A flame-retardant panel closes the right side of a 140 mm high instrument unit and latches its removable front cover; 1,500 are needed a year. With zero at the cover seam, the centre plane and the base's underside, the base rim ends at z = 16 and the top's rim begins at z = 125; both rims have their inner faces 160 mm from the centre plane, a steel case stands at 157.3, and base ribs occupy x = 103.2 to 104.8 and 408.2 to 409.8. The cover's side is flush at 172.5 and carries a half-round finger pad of 18.7 radius, centred on the seam at z = 70.4, with two barbs 5 wide whose catching faces lie at x = 17, 17 mm above and below that centre, their tips 2.95 mm in from the outer face.

Screws would show on this face, so the neighbours hold the panel. Lips 2.1 mm thick reach 5 mm behind the base rim and 4.7 mm behind the top's rim, in the 2.7 mm between rim and case. Once the top is on, the panel cannot come out. The lower lips stop 0.25 mm from the base ribs, which fixes the panel front to back.

The panel is a shallow PC-ABS V0 moulding, 108.7 mm high, leaving 0.3 mm under the top. Its face is 2.5 mm thick; the walls around it thin to 1.9 mm at the edge, because the hollow opens by 3 degrees for release. The front is open towards the cover.

A half-round notch of about 19.5 mm radius clears the finger pad. Behind it stand two lugs, 9 mm wide and 2 mm high. Their tops are 4.5 mm in from the outer face, so each barb hooks behind by 1.55 mm. The extra width allows for misalignment in height.

CAD program (CadQuery, mm):

```python
"""Detector right side."""

import cadquery as cq

HEIGHT = 140
WALL, RIB, DRAFT = 2.5, 1.5, 1
COVE, SHUT_OFF = WALL / 2, 3  # radius of inside corners, and draft where core and cavity shut on each other
SIDE_END = 424
LIP_END = 418
SIDE_Y = 172.5
LIP_Y = 157.6
BASE_H, TOP_H, LIP_H, PLAY = 16, 15, 5, 0.3
SIDE_RIM = 1.9  # the sides' walls thin to this at their edge
LEDGES = (104, 409)  # ribs that carry the case cover and locate the sides
TAB_PAD = (0, 18.7)  # middle behind the seam, radius
BARB_X = 17
BARB_Z = 17
BARB_H = 2
CASE_X = (70, 419)
PANEL = CASE_X[0]


def at_y(y):
    return cq.Workplane("XZ", origin=(0, y, 0))


def pad(y, x, z, depth, taper=0):
    """A block from y outward, towards the panel's skin; its walls lean inward by taper."""
    return (
        at_y(y)
        .moveTo(sum(x) / 2, sum(z) / 2)
        .rect(x[1] - x[0], z[1] - z[0])
        .extrude(depth, taper=taper)
    )


# The heights between which sides and front cover lie.
low, high = BASE_H, HEIGHT - TOP_H - PLAY
middle = (low + high) / 2

# Outside and hollow of the panel; it is open to the front.
side = (
    pad(-LIP_Y, (0, SIDE_END), (low, high), SIDE_Y - LIP_Y, DRAFT)
    .faces("<Y")
    .edges("not <X")
    .fillet(1.3)
)
hollow = (
    pad(-LIP_Y, (-25, SIDE_END - SIDE_RIM), (low + SIDE_RIM, high - SIDE_RIM), SIDE_Y - LIP_Y - WALL, SHUT_OFF)
    .edges("not >Y")
    .fillet(COVE)
)
side = side.cut(hollow)

for x in ((PANEL, LEDGES[0] - 1), (LEDGES[1] + 1, LIP_END)):  # lips behind base and top
    side = side.union(pad(-LIP_Y, x, (low - LIP_H, low + 1), 2.1))
side = side.union(pad(-LIP_Y, (45, LIP_END), (high - 1, high + LIP_H), 2.1))

tab_notch = (
    at_y(4 - SIDE_Y)
    .moveTo(TAB_PAD[0], middle)
    .circle(TAB_PAD[1] + 1.9 / 2)
    .extrude(8, taper=SHUT_OFF)
)
side = side.cut(tab_notch)

catches = (  # the tab's barbs hook behind them
    at_y(WALL + BARB_H - SIDE_Y)
    .pushPoints([(BARB_X - 0.2 - RIB / 2, middle + s * BARB_Z) for s in (-1, 1)])
    .rect(RIB, 9)
    .extrude(BARB_H + 0.5)
)
side = side.union(catches)

side = side.cut(pad(-SIDE_Y, (419, 420.5), (low + 4, low + 41), -(WALL + COVE)))

result = side
```
